Because a cryopump's motor runs inside the helium, the rear end of its case needs a removable end that holds up to 25 bar and brings the power in. Measured from the end face of the motor tube, which is 100 mm inside and 110 mm outside with a smooth seat 11 mm deep, eight M5 tie rods run past on a 117 mm circle, spaced 30 and 60 degrees apart by turns, and stand out far enough for nuts; the seal is an O-ring of 95 mm bore and 2.5 mm cord. A hermetic receptacle on the axis has an M16 x 1.5 shank 8 mm long, an O-ring of 16 mm bore and 2 mm cord under its 25 mm collar, and solder cups that end 24 mm behind the collar and must stand free inside for the motor's leads; output is 300 pumps a year.

Pressure on the 100 mm bore gives 7,854 mm² x 2.5 = 19.6 kN, or 2.5 kN on each tie rod. The end is turned from 6061-T6 bar as a 13 mm flange with a 9 mm spigot.

The spigot carries the O-ring in a 96.1 mm groove. The ring seals against the tube's bore with 22% squeeze, so it holds even when the rods stretch a little. The 129 mm flange reaches past the rods and gives their nuts a full seat inside its 1 mm rim chamfer.

The total of 22 mm at the centre is a compromise. The receptacle's cups reach 24 mm, so they stand 2 mm clear inside; a much thicker end would bury them. It is also strong enough: at the port's recess the stress is about 2 x 1.24 x 2.5 x (58.5/20.5)² = 50 MPa, where the factor of 2 allows for the hole. The recess is 1.55 mm deep and lets the receptacle land on metal.

The part in build123d (millimetres):

```python
"""Motor cover."""

from math import cos, radians, sin
from build123d import *

def polar(radius, angle):
    return radius * cos(radians(angle)), radius * sin(radians(angle))


def circle(radius, angles):
    return [polar(radius, a) for a in angles]


def steps(z, *lands):
    """Outline [(r, z), ...] of a round piece that starts at z; each land is (diameter, z of its end)."""
    outline = []
    for d, end in lands:
        outline += [(d / 2, z), (d / 2, end)]
        z = end
    return outline


CROSS = range(0, 360, 90)
EIGHT = [a + b for a in CROSS for b in (30, 60)]
PITCH = {3: 0.5, 4: 0.7, 5: 0.8, 6: 1, 8: 1, 12: 1, 16: 1.5, 18: 1, 20: 1}  # fine from M8 up
GLAND = 1.55  # depth of a seat for a 2 cord: 22% squeeze
PORT_RECESS = 5.5  # O-ring recess of a threaded port, over the thread's diameter
PORT_DEPTH = 10.5
MOTOR_FLANGE_D = 129
MOTOR_COVER_T = 13
TIE_HOLES = circle(58.5, EIGHT)
MOTOR_COVER_OUT = steps(-9, (99.9, -6.3), (96.1, -3), (99.9, 0), (MOTOR_FLANGE_D, MOTOR_COVER_T))
HIGH = (Align.CENTER, Align.CENTER, Align.MAX)


def turned(outside, inside=None):
    for outline, mode in ((outside, Mode.ADD), (inside, Mode.SUBTRACT)):
        if outline:
            with BuildSketch(Plane.XZ) as half:
                Polygon((0, outline[0][1]), *outline, (0, outline[-1][1]), align=None)
            revolve(half.sketch, Axis.Z, mode=mode)


def holes(face, places, d, depth):
    with Locations(face), Locations(*places):
        Cylinder(d / 2, depth, align=HIGH, mode=Mode.SUBTRACT)


def tapped(face, places, d, depth):
    """Blind threads, drilled two pitches deeper."""
    holes(face, places, d, depth)
    holes(face, places, d - PITCH[d], depth + 2 * PITCH[d])


def port(face, place, d, depth=PORT_DEPTH):
    holes(face, [place], d + PORT_RECESS, GLAND)
    tapped(face, [place], d, depth)


def above(z):
    return Plane.XY.offset(z)


def top_rim(part):
    return part.edges().filter_by(GeomType.CIRCLE).group_by(Axis.Z)[-1].sort_by(SortBy.RADIUS)[-1]


with BuildPart() as cover:
    turned(MOTOR_COVER_OUT)
    chamfer(top_rim(cover), 1)
    holes(above(MOTOR_COVER_T), TIE_HOLES, 5.5, MOTOR_COVER_T)
    port(above(MOTOR_COVER_T), (0, 0), 16)  # power receptacle
    Hole(14.5 / 2)

result = cover.part
```
